The drum of a hand reel needs its middle: the body on which 70 m of 4.2 mm tether is wound. 60 a year, wet with fresh and sea water.

Datum is the inner face of the flange at the crank end; the other flange's inner face lies 140 mm away. Flanges are 190 mm across and 6 mm thick. At each end an axle centres the core with a pilot 47.8 mm in diameter that reaches 3 mm into it. Four M4 screws on a 59 mm circle pass axle and flange and reach 10 mm into the core.

A clamp for the tether's inner end sits on the outside, 123.5 mm from the datum. Two radial M4 screws hold it, 14° either side of its middle, which lies 30° round from one of the end screws. They reach 9.3 mm in.

The tether may not bend tighter than 60 mm diameter. It is wound at up to 60 N, and a snatch at the clamp can reach 180 N.

I use thick PVC tube, 70 mm outside and 48 mm inside. The tether bends at 70 mm, above its limit, and 70 m fill the 140 mm width to about 130 mm, well inside the flanges.

The 11 mm wall is there for the screws. The end screws run along its middle and keep 3.5 mm of plastic on either side, with threads 12 mm deep. The clamp's screws go radially through the wall and find 9.3 mm of thread without inserts.

Winding squeezes the core. One layer at 60 N presses with 60/(37 × 4.2) = 0.39 MPa. Seven layers make 2.7 MPa at most, and 2 × 2.7 × 35²/(35² − 24²) = 10 MPa at the bore, which PVC carries.

A snatch of 180 N at the surface gives 6.7 N m, or 57 N on each of four end screws.

The tube is faced and bored from each end, so both pilots sit true, with a 0.8 mm chamfer to lead them in. Then it is drilled and tapped. PVC doesn't corrode, and the tube needs little cutting.

CAD program (build123d, mm):

```python
"""Core."""

import functools
import math
from build123d import *

SIDES = (1, -1)
PX = (1, 0, 0)
PITCH = {2: 0.4, 3: 0.5, 4: 0.7, 5: 0.8, 6: 1, 8: 1, 10: 1.5, 12: 1.5}  # coarse, but for M8 x 1 and M12 x 1.5; the core has only M4
PLATE_T = 10
ROD_SPAN = 180
FLANGE_T = 6
FLANGE_Y = 24
CORE_D, CORE_BORE, CORE_PCD, CORE_SCREWS = 70, 48, 59, 4
CLEAT_ANGLE = 165
CLEAT_IN = 16.5
CLEAT_SCREW_ANGLE = 14


def facing(point, way):
    """A place at point whose z looks along way."""
    return Plane(point, z_dir=way).location


def polar(r, angle):
    return r * math.cos(math.radians(angle)), r * math.sin(math.radians(angle))


FLIP = Rot(180, 0, 0)
REEL_WIDTH = ROD_SPAN + 2 * PLATE_T
CORE_L = REEL_WIDTH - 2 * (FLANGE_Y + FLANGE_T)
CORE_HOLES = [Pos(*polar(CORE_PCD / 2, 45 + k * 360 / CORE_SCREWS)) for k in range(CORE_SCREWS)]
CLEAT = Pos(0, 0, CLEAT_IN - CORE_L) * Rot(0, 0, CLEAT_ANGLE)  # on the core
CLEAT_HOLES = [Rot(0, 0, s * CLEAT_SCREW_ANGLE) * facing((CORE_D / 2, 0, 0), PX) for s in SIDES]


def profile(points):
    """A half section of (radius, z) points, to revolve about z."""
    with BuildSketch(Plane.XZ) as half:
        Polygon(*points, align=None)
    return half.sketch


def tap_drill_depth(d, depth):
    return depth + 3 * PITCH[d]


@functools.cache
def tapped(d, depth):
    """A blind tapped hole, down from z = 0, with the drill's run-out and point."""
    core, floor = (d - PITCH[d]) / 2, tap_drill_depth(d, depth)
    with BuildPart() as hole:
        revolve(profile([(0, 1), (d / 2, 1), (d / 2, -depth), (core, -depth), (core, 0.6 * core - floor), (0, -floor)]), Axis.Z)
    return hole.part


CORE_THREAD = 12
CORE_ENDS = [end * hole for end in (Pos(), Pos(0, 0, -CORE_L) * FLIP) for hole in CORE_HOLES]


def core_bore(z, s):
    return [(CORE_BORE / 2 + 0.8, z), (CORE_BORE / 2, z + s * 0.8)]


with BuildPart() as core:
    revolve(profile([(CORE_D / 2, 0), (CORE_D / 2, -CORE_L), *core_bore(-CORE_L, 1), *core_bore(0, -1)[::-1]]), Axis.Z)
    with Locations(*CORE_ENDS):
        add(tapped(4, CORE_THREAD), mode=Mode.SUBTRACT)
    with Locations(*[CLEAT * hole for hole in CLEAT_HOLES]):
        Hole(2, (CORE_D - CORE_BORE) / 2 + 1)  # M4

result = core.part
```
